The right wall of a floor-standing gas fryer carries one side of the oil tank and gives the shut door's magnetic catch a face to hold. Measured in from its outer face, back from the cabinet's front plane and up from the base, it is 746 mm deep and 742 mm high; the tank's rim presses on its top 2 to 3.5 mm in, with up to 460 N, the tank's wall runs 17.5 mm in from 17.5 mm back, and the catch meets the front 8 to 14 mm in, 256 to 301 mm up. Fixing points lie 9 mm in: on the base at 111, 231, 304, 520 and 730 mm back, on top at 648.5 and 675, and at the rear 25, 155, 220, 470 and 710 mm up; a baffle ends 19 mm in and is fixed 8 mm back, 590 and 710 mm up. It is wiped wet daily, and 2,000 are needed a year.

The load is small, but a plain sheet would not carry it. At 1.0 mm, a flat wall 746 mm deep and 742 mm high buckles at about π² × 200,000 × 62 / 742² = 220 N, under half of the 460 N. So I fold the edges.

The front becomes a post 19 mm wide with a 14 mm return. Its web alone has 19³ / 12 = 570 mm⁴, nine times the whole flat sheet, and it gives the catch a flat face. The return ends 3.5 mm ahead of the tank's wall and takes the baffle's screws. Top, bottom and rear have 16 mm flanges, which clear the tank's wall by 1.5 mm and hold the other fixings.

The sheet is stainless 430: it bears wet cleaning and is magnetic. It is laser-cut and folded on a brake, with open corners and a gooseneck punch for the post. Holes are 5 mm towards the base and 3.2 mm where tapping screws bite. The post has some further small holes.

The model, in CadQuery:

```python
"""Side right."""

import cadquery as cq

T = 1
TT = 1.5
FLANGE, SCREW_IN = 16, 9
POST, RETURN, RETURN_SCREW = 19, 14, 8
PILOT_D, CLEAR_D = 3.2, 5  # for 4.2 tapping screws
DEPTH = 746
SIDE_H = 742
FLOOR_SCREWS = (111, 231, 304, 520, 730)
POST_HOLES, STRIKE_HOLES, RETURN_HOLES, POST_IN = (25, 152, 350, 470), (412, 432), (12, 30), 7
BAFFLE_SCREWS = (590, 710)
LOW_BACK_SCREWS = (25, 155)
BACK_SCREWS = (220, 470, 710)
HINGE_SCREW_Y = 30
TOP_HINGE_SCREWS = (524, 544)
WELL_Y1 = 612
STEP = 20
BACK_Y = WELL_Y1 + STEP + TT
BRACE_SCREW = 15
RISER_Y = 631
RISER_FOOT_SCREW = 44


def block(x, y, z):
    """A box given by its (low, high) limits along each axis."""
    return cq.Workplane(origin=(x[0], y[0], z[0])).box(x[1] - x[0], y[1] - y[0], z[1] - z[0], centered=False)


def holes(plane, origin, d, points, depth=6):
    """Punches for holes at points of a plane, reaching half the depth to each side."""
    return cq.Workplane(plane, origin=origin).pushPoints(points).circle(d / 2).extrude(depth / 2, both=True)


post_holes = POST_HOLES + STRIKE_HOLES

# the web with the front post, its return and the back flange
height = (2 * T, SIDE_H - 2 * T)
upright = (
    block((-POST, 0), (0, DEPTH), height)
    .edges("|Z")
    .fillet(2 * T)
    .cut(block((-POST + T, -T), (T, DEPTH - T), height).edges("|Z").fillet(T))
    .cut(block((-POST, -FLANGE), (RETURN, DEPTH), height))
)

# the web with the bottom and top flanges
length = (FLANGE + T, DEPTH - 2 * T)
channel = (
    block((-FLANGE, 0), length, (0, SIDE_H))
    .edges("|Y and >X")
    .fillet(2 * T)
    .cut(block((-FLANGE, -T), length, (T, SIDE_H - T)).edges("|Y and >X").fillet(T))
)

panel = (
    upright.union(channel)
    .cut(holes("XY", (0, 0, 0), CLEAR_D, [(-SCREW_IN, y) for y in (HINGE_SCREW_Y, *FLOOR_SCREWS)]))
    .cut(
        holes(
            "XY",
            (0, 0, SIDE_H),
            PILOT_D,
            [(-SCREW_IN, y) for y in (BACK_Y + BRACE_SCREW, RISER_Y + RISER_FOOT_SCREW)],
        )
    )
    .cut(holes("XZ", (0, 0, 0), PILOT_D, [(-POST_IN, z) for z in post_holes]))
    .cut(holes("XZ", (0, DEPTH, 0), PILOT_D, [(-SCREW_IN, z) for z in LOW_BACK_SCREWS + BACK_SCREWS]))
    .cut(
        holes(
            "YZ",
            (-POST, 0, 0),
            PILOT_D,
            [(RETURN_SCREW, z) for z in RETURN_HOLES + TOP_HINGE_SCREWS + BAFFLE_SCREWS],
        )
    )
)

result = panel
```
